This piece closes the front of a fan-cooled motor, carries the front shaft bearing and holds up a 4.3 kg pump whose weight acts about 80 mm ahead of it, against a torque of 7.5 N m. Distances run back from the mounting face: the pump has a 114.35 mm register 4 mm deep ahead of that face, and four 3/8-16 bolts on a 149.2 mm circle at 45° that reach 15 mm in; the 17 x 40 x 12 mm bearing lies from 2 to 14 mm, with a 17 mm shaft passing through. The motor's shell, 166 mm outside and 161.4 mm inside, starts at 17 mm, four M5 through bolts on a 151 mm circle at 0° and 90° come from behind to 2 mm, and the windings begin at 48 mm; 3,000 are needed a year.

Three fits must share one axis here: the pump's register, the shell and the bearing. A die casting in aluminium A380 gives the ribless cup and its bosses cheaply at 3,000 a year, and only the fits and the mounting face are turned.

The pilot is 114.26 mm across and 3.2 mm high, so it enters the register with 0.09 mm of play and does not bottom. A 161.3 mm spigot goes 5 mm into the shell. The bearing seat is 40.01 mm, with a floor 2 mm behind the face that stops the outer ring.

The web is about 4 mm thick. That is too thin for threads, so each pump bolt has a 17 mm boss running back to 22 mm, tapped 17.5 mm deep. The bolt's 15 mm is then all in thread. The through bolts screw into bosses 14 mm deep, so no nuts stand on the mounting face.

The model, in FreeCAD:

```python
"""Drive shield."""

from math import cos, radians, sin, tan
import FreeCAD as App
import Part
from FreeCAD import Vector

STOCK = 0.5
BOLT_CIRCLE = 149.2
BOLT_D = 9.525
PILOT_D = 114.3
PILOT_H = 3.2
BOLT_THREAD = 17.5
SHELL_D = 166
SHIELD_L = 17
SHIELD_D = 165.4
SHELL_BORE = 161.4
SHIELD_SPIGOT = 22
TIE_CIRCLE, NOTCH_ANGLE = 151, 97.5
TIE_BOSS = 14
MOTOR_BEARING = (17, 40, 12)
BEARING_FLOOR = 2
COWL_D = 190
RUNNING = 0.04
WALL = 4


def on_circle(d, angles):
    return [(d / 2 * cos(radians(a)), d / 2 * sin(radians(a))) for a in angles]


BOLTS = on_circle(BOLT_CIRCLE, range(45, 360, 90))


def turned(section):
    """Revolves (diameter, z) points about Z; a third number rounds that corner."""
    points = [Vector(p[0] / 2, 0, p[1]) for p in section]
    corners = []
    for i, (corner, p) in enumerate(zip(points, section)):
        if len(p) < 3:
            corners.append((corner,))
            continue
        radius = p[2]
        back = (points[i - 1] - corner).normalize()
        ahead = (points[(i + 1) % len(points)] - corner).normalize()
        half = back.getAngle(ahead) / 2
        inward = (back + ahead).normalize()
        setback = radius / tan(half)
        corners.append((corner + back * setback, corner + inward * (radius / sin(half) - radius), corner + ahead * setback))

    edges = []
    for before, corner in zip(corners[-1:] + corners, corners):
        edges.append(Part.LineSegment(before[-1], corner[0]).toShape())
        if len(corner) == 3:
            edges.append(Part.Arc(*corner).toShape())
    profile = Part.Face(Part.Wire(edges))
    solid = profile.revolve(Vector(0, 0, 0), Vector(0, 0, 1), 360)
    if solid.Volume < 0:
        solid.reverse()
    return solid


def round_bar(d, z0, z1, draft=0):
    """A cylinder of d at z0 that narrows by its draft toward z1."""
    return turned([(0, z0), (d, z0), (d - 2 * abs(z1 - z0) * tan(radians(draft)), z1), (0, z1)])


def drilled(d, top, depth, tap=None):
    """A hole from z = top downward that ends in the drill's point; tap is its thread's (diameter, depth)."""
    mouth = [(tap[0], top), (tap[0], top - tap[1]), (d, top - tap[1])] if tap else [(d, top)]
    return turned([(0, top), *mouth, (d, top - depth), (0, top - depth - d / 2 * tan(radians(20)))])


def cut_at(body, places, tool):
    """Cuts the tool from the body at each of the places."""
    for x, y in places:
        body = body.cut(tool.translated(Vector(x, y, 0)))
    return body


TIES, TIE_BOSSES = (on_circle(d, range(0, 360, 90)) for d in (TIE_CIRCLE, TIE_CIRCLE + 3))


def shield_room(bulge, bosses):
    """Inside an end shield, round the bearing's hub and the (places, diameter, z) of its bosses"""
    seat, back = MOTOR_BEARING[1] - 2 * STOCK, PILOT_H - WALL
    room = turned([(0, -30), (157.4, -30), (157.4, -SHIELD_SPIGOT), (156, -WALL, 1.5), (bulge - 6, -WALL, 1), (bulge - 8, back, 1), (50, back, 1.5),
                   (48.5, -SHIELD_L, 1), (seat + 0.5, -SHIELD_L), (seat - 0.5, -BEARING_FLOOR - STOCK, 0.8), (33, -BEARING_FLOOR - STOCK),
                   (32.5, back, 0.8), (0, back)])
    for places, d, z in [(TIE_BOSSES, 12.5, -TIE_BOSS), *bosses]:
        room = cut_at(room, places, round_bar(d, z, PILOT_H, -2))
    return room


def shield_outside(bulge, stock):
    shoulder, spigot = -SHIELD_L - STOCK, SHELL_BORE + 2 * STOCK
    return turned([(18.2, PILOT_H + stock), (bulge + 0.7, PILOT_H + stock), (bulge + 1, stock, 0.8), (SHIELD_D - 0.6, stock, 1.5), (SHIELD_D, shoulder),
                   (spigot, shoulder, 0.8), (spigot - 0.3, -SHIELD_SPIGOT), (20, -SHIELD_SPIGOT)])


SHIELD_RABBET = [(SHELL_BORE - 1, -SHIELD_SPIGOT), (SHELL_BORE - 0.1, 0.5 - SHIELD_SPIGOT), (SHELL_BORE - 0.1, -SHIELD_L), (COWL_D, -SHIELD_L)]
SHIELD_SEAT = [(MOTOR_BEARING[1] + 1, -SHIELD_L), (MOTOR_BEARING[1] + 0.01, 0.5 - SHIELD_L), (MOTOR_BEARING[1] + 0.01, -BEARING_FLOOR), (31, -BEARING_FLOOR)]
C_FACE = [(PILOT_D - 1, PILOT_H), (PILOT_D - RUNNING, PILOT_H - 0.5), (PILOT_D - RUNNING, 0), (SHELL_D, 0)]
NOTCH, DIMPLE = on_circle(174, [NOTCH_ANGLE]), on_circle(160, [280.5])
DRIVE_BOSSES = [(BOLTS, 17, -SHIELD_SPIGOT), (NOTCH, 27, -13)]


def shield_fits(shield):
    """Cuts an end shield's spigot and bearing seat."""
    shield = shield.cut(turned([*SHIELD_RABBET, (COWL_D, -SHIELD_SPIGOT)]))
    return shield.cut(turned([*SHIELD_SEAT, (31, -SHIELD_L)]))


def drive_shield_casting():
    shield = shield_outside(PILOT_D, STOCK).cut(shield_room(PILOT_D, DRIVE_BOSSES))
    for places, d, z in ((BOLTS, 7.4, -17), (TIES, 3.7, -10), (NOTCH, 21, -9)):
        shield = cut_at(shield, places, round_bar(d, STOCK, z, 1.5))
    return shield


shield = shield_fits(drive_shield_casting())
shield = shield.cut(turned([(0, PILOT_H), *C_FACE, (SHELL_D, 5), (0, 5)]))
shield = cut_at(shield, BOLTS, drilled(8, 0, SHIELD_SPIGOT, (BOLT_D, BOLT_THREAD)))
shield = cut_at(shield, TIES, round_bar(5, -TIE_BOSS, 0))
shield = cut_at(shield, DIMPLE, drilled(2.5, 0, 1))

result = shield.removeSplitter()
Part.show(result)
```
